One half of a prosthetic hand's hard cover is still to be designed: the palm side, with the opening for the thumb.

Origin at the centre of the wrist face; x toward the little finger, y toward the palm, z up.
- Inside lies a silicone skin, 52 mm wide at the wrist and 80 mm at the knuckles. The cover runs from z = 4 to about z = 100.
- The thumb leaves through a soft bellows on the thumb side of the palm, up to 48 mm wide and reaching from z = 15 to 79. It folds as the thumb swings by 28° and bends by 65°, and must not be pinched.
- The back half meets this one between y = -8.5 and -1.5. It has four tongues, 8 mm wide and 0.95 mm thick, that lie against the inside of this half. On the thumb side they are centred at z = 91 and 12, and reach to about y = 9 and 0.5; on the other side at z = 84 and 16, reaching to y = 5.5 and 3. Those at z = 91, 84 and 16 carry a 2.8 mm snap peg, at y = 3, 2 and -0.5.

The wearer leans on it and grips against it. 150 a year.

The thumb's window takes most of one side away, so what remains has to be tough and closely shaped to the hand. PA12, printed in powder, suits that without a mould, and it is painted to match.

The wall is 2 mm. The window runs from about z = 14 to 87, with an arched outline, which leaves the bellows free as it folds. A narrow strip beside the seam still joins the bands above and below, so the cover stays one closed piece. Under the window a rounded bead stands 0.5 mm out of the surface and sinks back into it toward the palm.

The back half's tongues lie in pockets cut into the inner half of the wall, with 0.2 mm of room at their edges. About 0.95 mm of wall stays over them, so the outside runs through smoothly. Three 3 mm holes take the snap pegs and let them be pushed in for opening. The upper rim rolls in at 3.5 mm radius and the wrist's edge is rounded to 1.5 mm, where the wearer leans on it.

The part in CadQuery (millimetres):

```python
"""Palm cover."""

import math
import cadquery as cq

PALM = [(0, -27.5, 28.5, -21.5, 19.5, -1.5, -1.5), (14, -30, 29, -21.5, 21, -2, -2), (35, -34.5, 32, -21, 21.5, -2, -2.5), (55, -38.5, 35.5, -20, 21.5, 0, -2.5),
        (70, -41.5, 38, -19.5, 22, 2, -2.5), (85, -43, 40, -18.5, 22, 4, -2.5), (100, -43, 41, -17.5, 21.5, 5, -2.5), (124, -42.5, 41, -17, 21, 5, -2.5)]
PALM_FULL = (2.6, 3.0, 2.3, 3.6)  # fullness of the four quarters, anticlockwise from the palm's little-finger side
COVER_Z, COVER_WALL, COVER_EDGE, COVER_ROLL = 4, 2, 1.5, 3.5  # the wrist's edge is rounded; the upper rim rolls in to the glove
BACK_RIM = [(-48, 101), (-38, 101), (-30, 102), (-19, 104), (-7, 104), (13, 99), (28, 94.5), (46, 90)]  # x, z
FRONT_RIM = [(-48, 101), (-38, 96.5), (-26, 95.5), (-15, 98.5), (-3, 101), (10, 98.5), (29, 94), (46, 90)]
SEAM = [(-3, -4), (7, -5), (26, -7.5), (43, -8.5), (63, -6.5), (83, -4), (100, -1.5), (112, 0)]  # z, y
SEAM_GAP = 0.2
WINDOW_EDGE = [(30, 88.5), (19, 86), (13, 84.3), (8, 82), (4.3, 77), (3.5, 69), (4, 57), (3.5, 42), (1, 31), (3, 24), (9, 19), (16, 14.5), (30, 7)]  # y, z
WINDOW_SIDE = [(-50, 87), (-38, 86.5), (-25, 86), (-12, 85.3), (-1.5, 82.3), (7.5, 76), (14.5, 66), (18, 50), (16, 35), (8, 21), (-3, 15), (-15, 13.5), (-30, 15), (-50, 21)]  # x, z
BEAD_R, BEAD_RISE, BEAD = 5.5, 0.5, [(-0.8, 31), (-0.4, 26.8), (1.6, 22.8), (5, 19.7), (8.6, 17.2), (12.6, 14.6), (16.6, 12.6), (19.6, 11.6)]  # the lip under the window; y, z
SNAPS = [(-1, 3, 91), (1, 2, 84), (1, -0.5, 16)]  # side, y, z
SNAP_D = 3
TONGUE_W = 8
TONGUE_L = 3.5
TONGUES, TONGUE_IN = [*SNAPS, (-1, -3, 12)], COVER_WALL / 2 + 0.05
NOSE = (6, 1.9)
BASE_H = 11
SHELL_Z = (BASE_H + 0.3, 82)


def sin(degrees):
    return math.sin(math.radians(degrees))


def cos(degrees):
    return math.cos(math.radians(degrees))


def last_before(values, t):
    """The index of the last of the rising values that is not over t."""
    return sum(v <= t for v in values) - 1


def between(rows, t):
    """The row at t (its first entry), on curves through the given rows that never overshoot them."""
    steps = [b[0] - a[0] for a, b in zip(rows, rows[1:])]
    rates = [[(v - u) / h for u, v in zip(a, b)] for a, b, h in zip(rows, rows[1:], steps)]
    slopes = [rates[0], *([2 * p * q / (p + q) if p * q > 0 else 0 for p, q in zip(a, b)] for a, b in zip(rates, rates[1:])), rates[-1]]
    k = min(max(last_before([r[0] for r in rows], t), 0), len(steps) - 1)
    s, h = (t - rows[k][0]) / steps[k], steps[k]
    return [(1 + 2 * s) * (1 - s) ** 2 * a + s * (1 - s) ** 2 * h * p + s * s * (3 - 2 * s) * b + s * s * (s - 1) * h * q for a, b, p, q in zip(rows[k], rows[k + 1], slopes[k], slopes[k + 1])]


def oval(x0, x1, y0, y1, full, count, mids=(0, 0)):
    """Points at even steps round a full oval, anticlockwise from its +Y side. mids: the Y at which it reaches x0 and x1."""
    points, centre = [], (x0 + x1) / 2
    for quarter in (1, 2, 3, 0):
        mid, power = mids[quarter in (0, 3)], 2 / (full[quarter] if isinstance(full, tuple) else full)
        turns = [90 * quarter + k / 2 for k in range(181)]
        fine = [(centre + (x1 - centre) * math.copysign(abs(round(cos(t), 12)) ** power, cos(t)), mid + ((y1 if quarter < 2 else y0) - mid) * abs(round(sin(t), 12)) ** power) for t in turns]
        run = [0]
        for a, b in zip(fine, fine[1:]):
            run.append(run[-1] + math.dist(a, b))
        for k in range(count // 4):
            s = run[-1] * k / (count // 4)
            i = last_before(run, s)
            points.append(tuple(a + (b - a) * (s - run[i]) / (run[i + 1] - run[i]) for a, b in zip(fine[i], fine[i + 1])))
    return points


def ring(points):
    """A smooth closed outline through points, in four arcs."""
    p, n = [cq.Vector(*v) for v in points[1:] + points[:1]], len(points)

    def heading(i):
        return ((p[(i + 1) % n] - p[i - 1]) * 8 - p[(i + 2) % n] + p[i - 2]) * (1 / 12)

    return cq.Wire.assembleEdges([
        cq.Edge.makeSpline((p + p)[i:i + n // 4 + 1], tangents=[heading(i), heading((i + n // 4) % n)], parameters=list(range(n // 4 + 1)), scale=False)
        for i in range(0, n, n // 4)
    ])


def lofted(sections):
    return cq.Workplane(obj=cq.Solid.makeLoft([ring(s) for s in sections]))


def palm_section(z, inset, count=40):
    _, x0, x1, y0, y1, *mids = between(PALM, z)
    return oval(x0 + inset, x1 - inset, y0 + inset, y1 - inset, PALM_FULL, count, mids)


def palm_body(inset, z0=0, z1=108):
    """The palm from z0 to z1, so far inside the cover's outside."""
    return lofted([[(x, y, z) for x, y in palm_section(z, inset)] for z in (z0 + (z1 - z0) * k / 9 for k in range(10))])


def prism(plane, curve, corners=(), reach=60):
    """A curve, closed by straight lines through the corners, and drawn out to both sides of its plane."""
    outline = cq.Workplane(plane).workplane(offset=-reach).spline(curve)
    for corner in corners:
        outline = outline.lineTo(*corner)
    return outline.close().extrude(2 * reach)


def above(lines, top=135):
    """All that lies over a surface through lines that run across the hand."""
    outlines = []
    for line in lines:
        corners = [cq.Vector(*p) for p in (line[-1], (*line[-1][:2], top), (*line[0][:2], top), line[0])]
        outlines.append(cq.Wire.assembleEdges([
            cq.Edge.makeSpline([cq.Vector(*p) for p in line], parameters=[p[0] for p in line]),
            *(cq.Edge.makeLine(a, b) for a, b in zip(corners, corners[1:])),
        ]))
    return cq.Workplane(obj=cq.Solid.makeLoft(outlines))


def thumb_window():
    return prism("YZ", WINDOW_EDGE).intersect(prism("XZ", WINDOW_SIDE))


def seam_side(side):
    """All that lies before (1) or behind (-1) the seam, and its gap."""
    return prism("YZ", [(y - side * SEAM_GAP / 2, z) for z, y in SEAM], [(40 * side, SEAM[-1][0]), (40 * side, SEAM[0][0])])


def cover_tube():
    """Its upper rim passes from the back's line to the palm's along the sides."""
    rims = [[(x, y, (1 - share) * between(BACK_RIM, x)[1] + share * between(FRONT_RIM, x)[1]) for x in range(-48, 47, 4)] for y, share in ((-30, 0), (-18, 0), (-6, 0.1), (6, 0.6), (18, 1), (30, 1))]
    return (
        palm_body(0, COVER_Z)
        .cut(above(rims))
        .edges().filter(lambda e: e.BoundingBox().zmin > SHELL_Z[1]).fillet(COVER_ROLL)
        .faces("<Z").edges().fillet(COVER_EDGE)
        .cut(palm_body(COVER_WALL))
    )


def on_side(side, y, z, inset):
    """On the palm's side, so far inside the cover's outside: X toward the palm, Z outward."""
    def at(y, z):
        return cq.Vector(*min((p for p in palm_section(z, inset, 720) if p[0] * side > 0), key=lambda p: abs(p[1] - y)), z)

    forward, up = at(y + 2, z) - at(y - 2, z), at(y, z + 3) - at(y, z - 3)
    return cq.Plane(at(y, z), forward, forward.cross(up) * side)


def tongue(side, y, z, reach, grow=0.0):
    """The back cover's tongues lie in half the palm cover's wall."""
    half = TONGUE_W / 2 + grow
    slab = cq.Workplane(origin=(min(20 * side, 50 * side), -12, z - half)).box(30, y + reach + grow + 12, 2 * half, centered=False)
    return palm_body(TONGUE_IN - grow / 2).intersect(slab)


def snap_pegs(d):
    return [cq.Solid.makeCylinder(d / 2, 25, cq.Vector(25 * side, y, z), cq.Vector(side, 0, 0)) for side, y, z in SNAPS]


def window_bead():
    """It rises out of the cover's side, and sinks back into it toward the palm."""
    rises = [-0.3, BEAD_RISE / 2, *[BEAD_RISE] * (len(BEAD) - 3), -0.3]
    centres = [on_side(-1, y, z, 0).toWorldCoords((0, 0, rise - BEAD_R)).toTuple() for (y, z), rise in zip(BEAD, rises)]
    path = cq.Workplane("XY").spline(centres)
    start = cq.Plane(path.val().startPoint(), normal=path.val().tangentAt(0))
    return cq.Workplane(start).circle(BEAD_R).sweep(path).cut(palm_body(COVER_WALL / 2))


cover = cover_tube().union(window_bead()).cut(seam_side(-1)).cut(thumb_window())
for k, at in enumerate(TONGUES):
    cover = cover.cut(tongue(*at, TONGUE_L if k else NOSE[0], 0.2))
for peg in snap_pegs(SNAP_D):
    cover = cover.cut(peg)

result = cover
```
